The bracket joins a steering turntable to a sprung wheel. Datum: the point on the steering axis at axle height, axle level, wheel fully drooped.

- Wheel: 150 mm diameter, 50 wide, centred on the datum; it rises 10.4 mm.
- Pivot: an 18 mm pin, 109 forward at axle height. The swing arms' inner faces are 30 either side of the middle.
- Turntable: a 7.5 mm plate whose underside is 106 up. The bearing ring on it covers 94 to 139 mm diameter.
- Struts: upper pins 94 rearward and 85 up, strut centres 54 either side.
- Eight leads, up to 8 mm thick, come in from both sides to a window in the plate, 30 wide and 29 long, centred 30 rearward. A rubber grommet, 30 wide and 5 thick, grips them 47 rearward; its foot, 24 wide, stands 2 deep in the bracket.

At rated load the pivot pushes up with 2.35 kN and each strut with 1.28 kN; bumps reach 1.7 times that. Wheel thrust adds 1.5 kN fore and aft at the pivot. 400 a year.

The shape is a hook: down in front of the wheel to the pivot, over the top, and back to the struts. Ductile iron, sand cast, gives it near its final form; a solid block would weigh 20 kg. Seats, top, bores, the leads' channel and the arch under it are then machined, and so are the sides round the pivot: they clear the arms by only 0.5 mm each, which is closer than sand casting holds.

It is 59 mm wide, to fit between the arms. The arch has a 93 mm radius centred 3 mm under the axle, which clears the drooped tyre by 15 mm at the top. The front section is 32 mm thick. Pivot lift (2.35 kN × 48 mm) and thrust (1.5 kN × 106 mm) together give about 27 MPa there. The weakest section lies 50 mm rearward, under the leads' channel, where about 16 mm of iron stay: on a bump it sees 4.4 kN × 44 mm, or about 50 MPa.

Under the bearing ring it widens to 96 mm. Eight M6 threads and two 5 mm dowels join it to the plate.

A 20 mm cross bore takes two lined bushes. The strut pins get bored seats, 14 mm wide and 15 deep, with M10 threads behind.

The leads run in a channel 15 mm deep. Its floor is only 2.9 mm thick at the front edge, the price of the low deck, and too thin to leave the arch below it as cast.

The part in build123d (millimetres):

```python
"""Bracket. Origin: under the steering axis, at the axle's height."""

from math import sqrt
from build123d import *

PITCH = {2.5: 0.45, 3: 0.5, 4: 0.7, 5: 0.8, 6: 1, 8: 1.25, 10: 1.5}
TAP_DRILL = {2.5: 2.05, 3: 2.5, 4: 3.3, 5: 4.2, 6: 5, 8: 6.8, 10: 8.5}
RUN_OUT = 2.5  # pitches drilled beyond a blind thread
DOWEL_SEAT = 7
LEAD = 0.5  # lead-in chamfer
EDGE = 0.3  # broken edge
GRIP = 0.02  # the hole that holds a dowel is reamed so much under size
WHEEL_D = 150
AXLE_Z = WHEEL_D / 2
PIVOT_Y = -109
PLATE_Z = 181
WINDOW_W, WINDOW_L, WINDOW_Y, WINDOW_R = 30, 29, 30, 3.5


def four(x, y):
    return [(x, y), (-x, y), (-x, -y), (x, -y)]


BRACKET_W, PAD_W, PAD_Y, PAD_BLEND_R = 59, 96, 68, (14, 22)
NOSE_R = 16
ARCH_R, BACK_R, ARCH_Z = -PIVOT_Y - NOSE_R, -PIVOT_Y + NOSE_R, -3  # both arcs are centred under the axle
BRACKET_TOP = PLATE_Z - AXLE_Z
TAIL_Y, TAIL_T, TAIL_R = 117, 31, 10
BRACKET_SCREWS, BRACKET_THREAD = four(22, 37) + four(41, 14), 10.5
BRACKET_DOWELS = [(20, -16), (-20, -16)]
CHANNEL_DEPTH, CHANNEL_Y = 15, (18.5, 50, 74)  # cable way
GROMMET_T, GROMMET_FOOT = 5, (24, 2)
GROMMET_Y, GROMMET_SLOT = WINDOW_Y + (WINDOW_L + GROMMET_T) / 2, (GROMMET_T, GROMMET_FOOT[0] + GROMMET_T)
BUSH_D = 20
BUSH_FLANGE = (26, 1)
PIVOT_PLAY = 0.3
BUSH_ROOM_D = BUSH_FLANGE[0] + 1
ARM_IN = 30
UPPER_EYE = (94, 85)
BUSH_SINK = BUSH_FLANGE[1] - (ARM_IN - BRACKET_W / 2) + PIVOT_PLAY / 2
STUD_D = 14
STUD_SHANK = 15  # the upper stud stands so deep in a bored seat, which takes its bending


def on_top(points, z):
    return Locations(*[Pos(x, y, z) for x, y in points])


def hole(d, depth):
    Cylinder(d / 2, depth, align=(Align.CENTER, Align.CENTER, Align.MAX), mode=Mode.SUBTRACT)


def seat(d, depth, lead=EDGE):
    """A bore with its lead-in."""
    hole(d, depth)
    Cone(d / 2, d / 2 + lead, lead, align=(Align.CENTER, Align.CENTER, Align.MAX), mode=Mode.SUBTRACT)


def blind_thread(m, depth):
    hole(m, depth)
    hole(TAP_DRILL[m], depth + RUN_OUT * PITCH[m])


def rounded(points):
    """A face through (x, y[, corner radius])."""
    face = Face(Wire.make_polygon([p[:2] for p in points]))
    for x, y, *radius in points:
        if radius:
            face = face.fillet_2d(radius[0], [face.vertices().sort_by_distance((x, y, 0))[0]])
    return face if face.normal_at().Z > 0 else -face


def both_sides(half):
    return half + [(-p[0], *p[1:]) for p in half[::-1]]


def bracket_profile():
    under = BRACKET_TOP - TAIL_T
    top, arch_end = (-sqrt(BACK_R**2 - (BRACKET_TOP - ARCH_Z) ** 2), BRACKET_TOP), (sqrt(ARCH_R**2 - (under - ARCH_Z) ** 2), under)
    with BuildSketch() as sketch:
        with BuildLine():
            Polyline(arch_end, (TAIL_Y, under), (TAIL_Y, BRACKET_TOP), top)
            RadiusArc(top, (-BACK_R, 0), -BACK_R)
            ThreePointArc((-BACK_R, 0), (PIVOT_Y, -NOSE_R), (-ARCH_R, 0))
            ThreePointArc((-ARCH_R, 0), (0, ARCH_Z + ARCH_R), arch_end)
        make_face()
        fillet(sketch.vertices().sort_by_distance((TAIL_Y, under, 0))[0], TAIL_R)
    return sketch.face()


def bracket_plan():
    """Seen from above: the web, which swells to a pad under the slewing ring."""
    web, pad, end, rise = BRACKET_W / 2, PAD_W / 2, BACK_R + 10, PAD_W / 2 - BRACKET_W / 2
    outer, inner = PAD_BLEND_R
    return rounded(both_sides([(web, end), (web, PAD_Y + rise / 2, inner), (pad, PAD_Y - rise / 2, outer),
                               (pad, rise / 2 - PAD_Y, outer), (web, -PAD_Y - rise / 2, inner), (web, -end)]))


def cable_channel():
    """Seen from above: it leads from both sides to the window."""
    front, near, far = CHANNEL_Y
    return rounded(both_sides([(WINDOW_W / 2, front, WINDOW_R), (WINDOW_W / 2, near, 5), (PAD_W / 2 + 6, near), (PAD_W / 2 + 6, far)]))


with BuildPart() as part:
    extrude(Plane.YZ * bracket_profile(), PAD_W / 2 + 1, both=True)
    extrude(bracket_plan(), BRACKET_TOP + 1, both=True, mode=Mode.INTERSECT)
    extrude(Pos(0, 0, BRACKET_TOP) * cable_channel(), -CHANNEL_DEPTH, mode=Mode.SUBTRACT)
    with BuildSketch(Plane.XY.offset(BRACKET_TOP - CHANNEL_DEPTH)):
        with Locations((0, GROMMET_Y)):
            SlotOverall(GROMMET_SLOT[1], GROMMET_SLOT[0])
    extrude(amount=-GROMMET_FOOT[1], mode=Mode.SUBTRACT)
    for side in (1, -1):
        face = Rot(0, side * 90, 0)
        with Locations(Pos(side * BRACKET_W / 2, PIVOT_Y, 0) * face):
            hole(BUSH_ROOM_D, BUSH_SINK)
        with Locations(Pos(side * (BRACKET_W / 2 - BUSH_SINK), PIVOT_Y, 0) * face):
            seat(BUSH_D, BRACKET_W / 2, LEAD)
        with Locations(Pos(side * BRACKET_W / 2, *UPPER_EYE) * face):
            seat(STUD_D, STUD_SHANK, LEAD)
            hole(10, BRACKET_W / 2)
    with on_top(BRACKET_SCREWS, BRACKET_TOP):
        blind_thread(6, BRACKET_THREAD)
    with on_top(BRACKET_DOWELS, BRACKET_TOP):
        seat(5 - GRIP, DOWEL_SEAT)

result = part.part
```
